Design the rear enclosure for the fan-cooled motor of a small pump. Datum: the motor axis at the rear face of the frame plate, y up, depths rearward.

- Plate: 76 mm wide, top at y = 60.5 with 11 mm corners. A 1.5 mm tongue, 4 mm long, follows its upper edge 2.25 mm inside. Its feet, 2.6 mm thick, stand on a surface at y = −40 and run back to a depth of 36 mm, outside x = ±21.
- Three 3.5 mm thread-forming screws come through the plate. Those at (±28.5, −32) reach a depth of 7.5 mm. The one at (31, 53) leaves a 6 mm sleeve at 20 mm and ends at 30 mm.
- Motor: 66 mm wide; coil up to y = 56.3, at depths of 16 to 73 mm.
- Fan: 66 mm across, 85.5 to 93.6 mm deep, blowing rearward. The shaft ends at 95.5 mm.

Drips from above must not reach live parts, and no 12 mm finger may enter. The winding's cut-out opens at 130 °C. A V-0 rating is required; 20,000 a year.

The cover needs to be square above, where the coil stands, and round below and behind, where a drum can duct the fan. The box part stops at a depth of 85 mm and the drum runs on to 99 mm. The drum clears the fan by about 1.4 mm all round, so little air slips back past the blade tips.

PC V0 softens at 145 °C, above the cut-out's 130 °C. It is injection moulded with 2 mm walls and 1° of draft.

The top has no openings. Eight slots underneath, each 18 × 3.5 mm, let air in and drips out. Twenty radial slots in the back, 3.5 mm wide, give about 1,140 mm² straight behind the blades. None admits a finger.

The lower screws bite into two lugs outside the drum. The upper one enters a long corner boss that meets the sleeve at 20 mm and gives 10 mm of thread. That boss is cored out from behind to thin it, but not evenly: about 1.6 mm of wall is left toward the motor and 3 to 5 mm toward the top and side, where sink marks may show.

CAD program (build123d, mm):

```python
"""Motor cover. The origin is the brief's datum; z runs forward, so a depth is a negative z."""

from math import radians, tan
from build123d import *

AXIS_HEIGHT, HALF_WIDTH, TOP, CORNER_R = 40, 38, 60.5, 11
DRAFT, LONG_DRAFT = 1, 0.6
PILOT_DEPTH = 14
BOSS_R = 3.4
SHEATH_L = 20
COVER_L, BOX_L, COVER_WALL, COVER_DRAFT = 99, 85, 2, 1
TOP_SCREW_XY, LUG_XY, LUG_R, LUG_L = (31, 53), (28.5, -32), 3.5, 8  # two lugs take the lower screws
COVER_PILOT, BOSS_CORE_R, VENTS, VENT_R, VENT_L, VENT_W = 3, 2.5, 20, 23.5, 17, 3.5
INTAKES, INTAKE_PITCH, INTAKE_FROM, INTAKE_TO = 4, 6, 2, 20  # under the cover
LUGS = [LUG_XY, (-LUG_XY[0], LUG_XY[1])]
LUG_CORES = [(x, y + LUG_R + 1) for x, y in LUGS]
UP = (Align.CENTER, Align.CENTER, Align.MIN)
DOWN = (Align.CENTER, Align.CENTER, Align.MAX)


def lean(depth, angle=LONG_DRAFT):
    return depth * tan(radians(angle))


def outline(*points, plane=Plane.XZ):
    """A closed figure through (u, v) or (u, v, corner radius); on XZ it is a half section to revolve."""
    with BuildSketch(plane) as figure:
        Polygon(*[p[:2] for p in points], align=None)
        for p in points:
            if len(p) == 3:
                fillet(figure.vertices().sort_by_distance((p[0], p[1], 0))[0], p[2])
    return figure.sketch


def make_cover_form(wall):
    """The cover's outside, or the room that lies one wall inside it."""
    r, top, edge = HALF_WIDTH - wall, TOP - wall, 1.5 - wall / 3
    with BuildPart() as form:
        with BuildSketch(Plane.XY.rotated((0, 180, 0))):
            with Locations((0, top)):
                RectangleRounded(2 * r, 2 * top, CORNER_R - wall, align=(Align.CENTER, Align.MAX))
        extrude(amount=BOX_L - wall, taper=COVER_DRAFT)
        fillet(form.edges().group_by(Axis.Z)[0], edge)
        split(bisect_by=Plane.XZ, keep=Keep.BOTTOM)
        drum = outline((0, 0), (r, 0), (r - lean(COVER_L - wall, COVER_DRAFT), wall - COVER_L, edge), (0, wall - COVER_L))
        revolve(drum, Axis.Z)
    return form.part


def make_intakes():
    """Slots under the cover let air in ahead of the motor, and drips out."""
    with BuildPart() as intakes:
        with BuildSketch(Plane.XZ.offset(AXIS_HEIGHT)):
            with Locations((0, -INTAKE_PITCH * (INTAKES + 1) / 2)), GridLocations(INTAKE_FROM + INTAKE_TO, INTAKE_PITCH, 2, INTAKES):
                Rectangle(INTAKE_TO - INTAKE_FROM, VENT_W)
        extrude(amount=-AXIS_HEIGHT / 2, taper=LONG_DRAFT)
        add(make_cover_form(COVER_WALL), mode=Mode.SUBTRACT)
    return intakes.part


boss_l, core_l = BOX_L - COVER_WALL / 2 - SHEATH_L, BOX_L - SHEATH_L - PILOT_DEPTH - COVER_WALL
with BuildPart() as boss:  # fills the corner behind the frame plate's sleeve
    root_r = BOSS_R + lean(boss_l)
    with BuildSketch(Plane.XY.offset(-SHEATH_L - boss_l)):
        with Locations((TOP_SCREW_XY[0] - root_r, TOP_SCREW_XY[1] - root_r)):
            RectangleRounded(2 * CORNER_R, 2 * CORNER_R, root_r, align=Align.MIN)
    extrude(amount=boss_l, taper=LONG_DRAFT)
    add(make_cover_form(COVER_WALL / 4), mode=Mode.INTERSECT)
with BuildPart() as cover:
    add(make_cover_form(0))
    with BuildSketch():
        with Locations(*[(x, y + LUG_R) for x, y in LUGS]):
            SlotCenterToCenter(2 * LUG_R, 2 * LUG_R, 90)
    extrude(amount=-LUG_L, taper=DRAFT)
    add(make_cover_form(COVER_WALL), mode=Mode.SUBTRACT)
    add(boss)
    with Locations((*TOP_SCREW_XY, -SHEATH_L)):
        Cone(COVER_PILOT / 2 - lean(PILOT_DEPTH), COVER_PILOT / 2, PILOT_DEPTH, align=DOWN, mode=Mode.SUBTRACT)
    with Locations((*TOP_SCREW_XY, -BOX_L)):  # cored out from behind
        Cone(BOSS_CORE_R, BOSS_CORE_R - lean(core_l), core_l, align=UP, mode=Mode.SUBTRACT)
    with Locations(*LUGS, *LUG_CORES):
        Cone(COVER_PILOT / 2 - lean(LUG_L), COVER_PILOT / 2, LUG_L, align=DOWN, mode=Mode.SUBTRACT)
    with BuildSketch(Plane.XY.offset(-COVER_L)):  # the drum is the fan's duct, and the air leaves straight behind the blades
        with PolarLocations(VENT_R, VENTS):
            SlotOverall(VENT_L, VENT_W)
    extrude(amount=COVER_WALL, mode=Mode.SUBTRACT)
    add(make_intakes(), mode=Mode.SUBTRACT)

result = cover.part
```
